This platform joins a lift's guide tower and drive to a gantry carriage, 20 a year, in a damp hall. With x and y from the mast's axis, it rests on two channels with webs at x = -230 and 290, flanges running 60 mm outward, and 13.5 mm holes at x = -264 and 324, y = ±100 and ±290. Through it slide the 150 mm square mast and its rack, which reaches x = 175 between y = -78 and -20, and a cable chain 30 x 60 mm centred on (-10, 260). Four 60 mm square tower posts stand at (-75, -120), (55, -120), (-15, 120) and (130, 120). The drive's two hangers pull down at x = 238 with 18 kN at most, and an M12 buffer stud enters at (-120, 42). The chain's fixed end hangs under the platform at (-170, 260) from two M6 screws 84 mm apart along y, and its cables come up through the platform between them. An M6 earth screw goes in at (225, 10), and four M4 screws for cable clips at y = -200, x = -180, -90, 10 and 110.

The drive's pull decides the thickness. It acts 52 mm from one channel web and 468 mm from the other, so the bending moment is 18 kN x 52 x 468 / 520 = 842 N m. A 12 mm plate 660 mm wide has 15.8 cm³, which gives 53 MPa. At the edge of the mast opening the plate is narrower but the moment is smaller, and the stress stays about the same.

I use S235, laser-cut: posts and hangers are welded to it, and it bolts to the channels with eight M12. It covers both flanges, 640 mm along x.

The opening follows mast and rack in one stepped outline, with 7 mm round the mast, rather than a plain rectangle that would cut away more plate. The chain gets a notch open to the edge, 60 mm wide, so it can be laid in from the side. The buffer stud screws straight into the plate.

The part in CadQuery (millimetres):

```python
"""Deck."""

import cadquery as cq

CLEAR = {4: 4.5, 5: 5.5, 6: 6.6, 8: 9, 10: 11, 12: 13.5, 14: 15.5, 16: 17.5, 20: 22}
LIFT_BUFFER = (70, 70, 12)
EDGE_BREAK = 0.3  # brushed onto the plate's outline, and into its openings
DECK_EARTH = (225, 10)
CHANNEL = (60, 100, 5)
CHANNEL_X = (-230, 290)
DECK_CLIPS = (-180, -90, 10, 110)
DECK_CLIP_Y = -200
DECK_T, DECK_HALF, DECK_BOLTS, DECK_BOLT_IN = 12, 330, (100, 290), 34
MAST_GAP = 7
STOP_Y = 42
STOP_X = -120
MAST_CHAIN = (60, 30)
MAST_CHAIN_X = (-170, -10)
MAST_CHAIN_Y = 260
MAST_CHAIN_SCREWS = 84
CHAIN_WAY = 44  # cable hole at the chain's fixed end
MAST = (150, 150, 5)
RACK = (50, 40)
RACK_TIP = 175
RACK_Y = -52
SPINE = (80, 12)
DECK_X = (CHANNEL_X[0] - CHANNEL[0], CHANNEL_X[1] + CHANNEL[0])
DECK_BOLT_X = (CHANNEL_X[0] - DECK_BOLT_IN, CHANNEL_X[1] + DECK_BOLT_IN)


def mast_opening():
    a, notch = MAST[0] / 2 + MAST_GAP, RACK_Y + RACK[1] / 2 + SPINE[1] + MAST_GAP
    tip = RACK_TIP + MAST_GAP
    return (
        cq.Workplane("XY")
        .polyline([(-a, -a), (tip, -a), (tip, notch), (a, notch), (a, a), (-a, a)])
        .close()
        .extrude(DECK_T, both=True)
        .edges("|Z")
        .fillet(8)
    )


(x0, x1), a, slot = DECK_X, DECK_HALF, MAST_CHAIN_X[1]
near = MAST_CHAIN_Y - MAST_CHAIN[0] / 2 - 12

# outline, with the slot for the chain
plate = (
    cq.Workplane("XY")
    .polyline([
        (x0, -a), (x1, -a), (x1, a), (slot + 30, a),
        (slot + 30, near), (slot - 30, near), (slot - 30, a), (x0, a),
    ])
    .close()
    .extrude(DECK_T / 2, both=True)
    .edges("|Z exc (<X or >X)")
    .fillet(8)
    .edges("|Z and (<X or >X)")
    .fillet(20)
)

# openings, broken at their edges like the outline
plate = (
    plate.cut(mast_opening())
    .faces(">Z")
    .workplane(origin=(0, 0, 0))
    .pushPoints([(MAST_CHAIN_X[0], MAST_CHAIN_Y)])
    .hole(CHAIN_WAY)
    .faces("|Z")
    .edges()
    .chamfer(EDGE_BREAK)
)

# holes for screws and pins, left sharp
plate = (
    plate.faces(">Z")
    .workplane(origin=(0, 0, 0))
    .pushPoints([(x, s * y) for x in DECK_BOLT_X for y in DECK_BOLTS for s in (-1, 1)])
    .hole(CLEAR[12])
    .pushPoints([(STOP_X, STOP_Y)])
    .hole(LIFT_BUFFER[2])
    .pushPoints([(MAST_CHAIN_X[0], MAST_CHAIN_Y + s * MAST_CHAIN_SCREWS / 2) for s in (-1, 1)] + [DECK_EARTH])
    .hole(6)
    .pushPoints([(x, DECK_CLIP_Y) for x in DECK_CLIPS])
    .hole(4)
)

result = plate
```
